Side plate of a hoist's trolley, on the driven side. It hangs from two wheels on an I-beam and carries the hoist on two studs. Origin: midway between the studs, on the plate's inner face; x along the beam, y up.

- Studs: 30 mm, at (±102, 0); the plate must slide along them when the track is reset
- Wheel axles: 35 mm ends, at (±102, 144)
- Wheel load to allow for, as on the other side: up to 22 kN, acting 45.5 mm inward of the plate
- Reducer on the outside: 70 mm spigot at (0, 90.9), four M8 screws at (±74.9, 149.4) and (±86.1, 50.7). Its pinion, 65 mm over the teeth, reaches through the plate and meshes with gears on both wheels at 115 mm centres
- Hoist casing: 325 mm across, its axis 190 mm below the studs and 88 mm inward
- Indoors, dust and splashes
- 2000 a year

The wheels stand inward of the plate, so their load bends it, and this sets the thickness. One wheel gives 22 kN x 55.5 mm to the plate's middle = 1.22 kN m. Beside the reducer's bore, half of the plate is 105 mm wide. At 20 mm thick it has a section modulus of 7000 mm³, hence 174 MPa if that half takes it alone. At 12 mm the same sum gives about 450 MPa, above the yield point of S355.

The outline is cut by laser, which needs no tool. The seats are then bored, because the pinion has to mesh with both wheels at 115 mm.

The 70 mm bore locates the reducer and lets its 65 mm pinion pass. The M8 holes are tapped in the plate itself, so no nuts stand near the wheels. The stud holes are 30.2 mm, free enough to slide.

The lower edge clears the casing by 11 mm.

The model, in FreeCAD:

```python
"""Drive plate. Here y counts from the height of the casing's axis, 190 mm below the brief's origin."""

from math import cos, radians, sin, sqrt

import FreeCAD as App
import Part
from FreeCAD import Vector


WHEEL_X, WHEEL_Z, STUD_Z = 102, 334, 190
PLATE_T, PLATE_HALF, PLATE_BOTTOM, PLATE_SHOULDER, PLATE_TOP = 20, 140, 150, 354, 388
STUD_D = 30
AXLE_D = 35
WHEEL_GEAR_R, TRAVEL_PINION_R = 2.5 * 68 / 2, 2.5 * 24 / 2
REDUCER_Z = WHEEL_Z - sqrt((WHEEL_GEAR_R + TRAVEL_PINION_R) ** 2 - WHEEL_X ** 2)
REDUCER_SPIGOT_D = 70
REDUCER_EAR_R = 95
REDUCER_EAR_ANGLES = (38, 142, 205, 335)
STUD_HOLE = STUD_D + 0.2


def polar(r, angle):
    return r * cos(radians(angle)), r * sin(radians(angle))


def ring_of(r, angles):
    return [polar(r, angle) for angle in angles]


AXLES = [(side * WHEEL_X, WHEEL_Z) for side in (-1, 1)]
STUDS = [(side * WHEEL_X, STUD_Z) for side in (-1, 1)]
REDUCER_EARS = ring_of(REDUCER_EAR_R, REDUCER_EAR_ANGLES)


def bore(shape, d, start, end, at):
    """Round holes between two stations, at points."""
    return shape.cut([Part.makeCylinder(d / 2, end - start, Vector(x, y, start)) for x, y in at])


driven = True

sides = Part.makePolygon([
    Vector(-PLATE_HALF, PLATE_SHOULDER, 0),
    Vector(-PLATE_HALF, PLATE_BOTTOM, 0),
    Vector(PLATE_HALF, PLATE_BOTTOM, 0),
    Vector(PLATE_HALF, PLATE_SHOULDER, 0),
])
crown = Part.Arc(
    Vector(PLATE_HALF, PLATE_SHOULDER, 0),
    Vector(0, PLATE_TOP, 0),
    Vector(-PLATE_HALF, PLATE_SHOULDER, 0),
).toShape()
plan = Part.Face(Part.Wire(sides.Edges + [crown]))
part = plan.extrude(Vector(0, 0, PLATE_T))

# The four upright corner edges
corners = [e for e in part.Edges if abs(e.CenterOfMass.z - PLATE_T / 2) < 0.001]
part = part.makeFillet(32, corners)

part = bore(part, AXLE_D, 0, PLATE_T, AXLES)
part = bore(part, STUD_HOLE, 0, PLATE_T, STUDS)
if driven:
    part = bore(part, REDUCER_SPIGOT_D, 0, PLATE_T, [(0, REDUCER_Z)])
    part = bore(part, 8, 0, PLATE_T, [(x, REDUCER_Z + z) for x, z in REDUCER_EARS])

result = part
Part.show(result)
```
